Each axis of a small robot hangs on one run of a toothed belt, gripped between two jaws. The other jaw takes the teeth; this one presses on the belt's smooth back. Depths are measured down from the carriage's underside.

- Other jaw: flat face 25 mm long, depth 0 to 23, with M3 threads at depth 3.5, 9 mm apart and centred.
- Belt: 15 mm wide, centred at depth 16.15; 1.18 mm of it stands proud of the other jaw's face.
- Pull along the belt: up to 199 N, both ways.
- The belt must not climb out of the teeth or wander sideways.
- Room: a guide block stands 9.8 mm from the jaws' meeting face, and screw heads must fit too; an idler's base passes at depth 26.
- The carriage is set on after the clamp is shut.
- Needed: 3,600 a year.

The pull goes into the other jaw's teeth, so this piece only has to keep the belt seated. A sawn length of 25 x 5 mm flat bar in 6061-T6 is enough, with one milled channel and two drilled holes.

The channel is 1.08 mm deep for 1.18 mm of belt. When the jaws meet above the belt, it is squeezed by 0.1 mm at most, however hard the screws are turned. At 15.2 mm wide, the channel also holds both edges of the belt.

The jaw spans depth 0.2 to 25.2. The gap at the top lets the carriage seat on the other jaw alone; the gap below clears the idler's base by 0.8 mm. With 3 mm screw heads the stack is 8 mm thick, inside the 9.8 mm available.

Both screws sit above the belt, so the squeeze is least at its lower edge. The 5 mm thickness is there to limit that.

The part in build123d (millimetres):

```python
"""Plain jaw. Two screws draw it onto the toothed jaw. Its channel holds the belt at both edges, and squeezes it by the bite."""

from build123d import *

BACK = (0, 1, 0)
UNDER = (Align.CENTER, Align.CENTER, Align.MAX)
SIDES = (-1, 1)
CLEARANCE = {3: 3.4, 4: 4.5, 5: 5.5, 6: 6.6}
BELT_W = 15
BELT_BACK = 0.8
BELT_LAND = 0.38
PULLEY_HUB_L = 7.5
PULLEY_FLANGE_T = 1.2
PULLEY_FACE = 16.3
PULLEY_Z = 3
RIM_Z, RIM_L = PULLEY_Z + PULLEY_HUB_L, PULLEY_FACE + 2 * PULLEY_FLANGE_T  # a pulley over its flanges
BELT_Z = RIM_Z + RIM_L / 2
CARRIAGE_Z = 36  # underside of each carriage, over the belt
CLAMP_L = 25
CLAMP_BITE = 0.1
CLAMP_PLATE_T, CLAMP_PLATE_H, CLAMP_PLATE_TOP = 5, 25, CARRIAGE_Z - 0.2
CLAMP_CHANNEL_W, CLAMP_CHANNEL_DEEP = BELT_W + 0.2, BELT_BACK + BELT_LAND - CLAMP_BITE
CLAMP_SCREWS = [(s * 4.5, 32.5) for s in SIDES]  # across the belt's edge, from jaw to jaw


def aim(point, way):
    """A place whose z points the given way."""
    return Plane(origin=point, z_dir=way).location


def at_y(y, points):
    return [(x, y, z) for x, z in points]


def block(x, y, z, mode=Mode.ADD):
    """A box between two values on each axis."""
    with Locations((sum(x) / 2, sum(y) / 2, sum(z) / 2)):
        Box(abs(x[1] - x[0]), abs(y[1] - y[0]), abs(z[1] - z[0]), mode=mode)


def drilled(points, way, d, depth):
    """Holes from points on a face that looks the given way."""
    with Locations(*[aim(p, way) for p in points]):
        Cylinder(d / 2, depth, align=UNDER, mode=Mode.SUBTRACT)


with BuildPart() as jaw:
    block((-CLAMP_L / 2, CLAMP_L / 2), (-CLAMP_PLATE_T, 0), (CLAMP_PLATE_TOP - CLAMP_PLATE_H, CLAMP_PLATE_TOP))
    block((-CLAMP_L / 2, CLAMP_L / 2), (-CLAMP_CHANNEL_DEEP, 0), (BELT_Z - CLAMP_CHANNEL_W / 2, BELT_Z + CLAMP_CHANNEL_W / 2), Mode.SUBTRACT)
    drilled(at_y(0, CLAMP_SCREWS), BACK, CLEARANCE[3], CLAMP_PLATE_T)

result = jaw.part
```
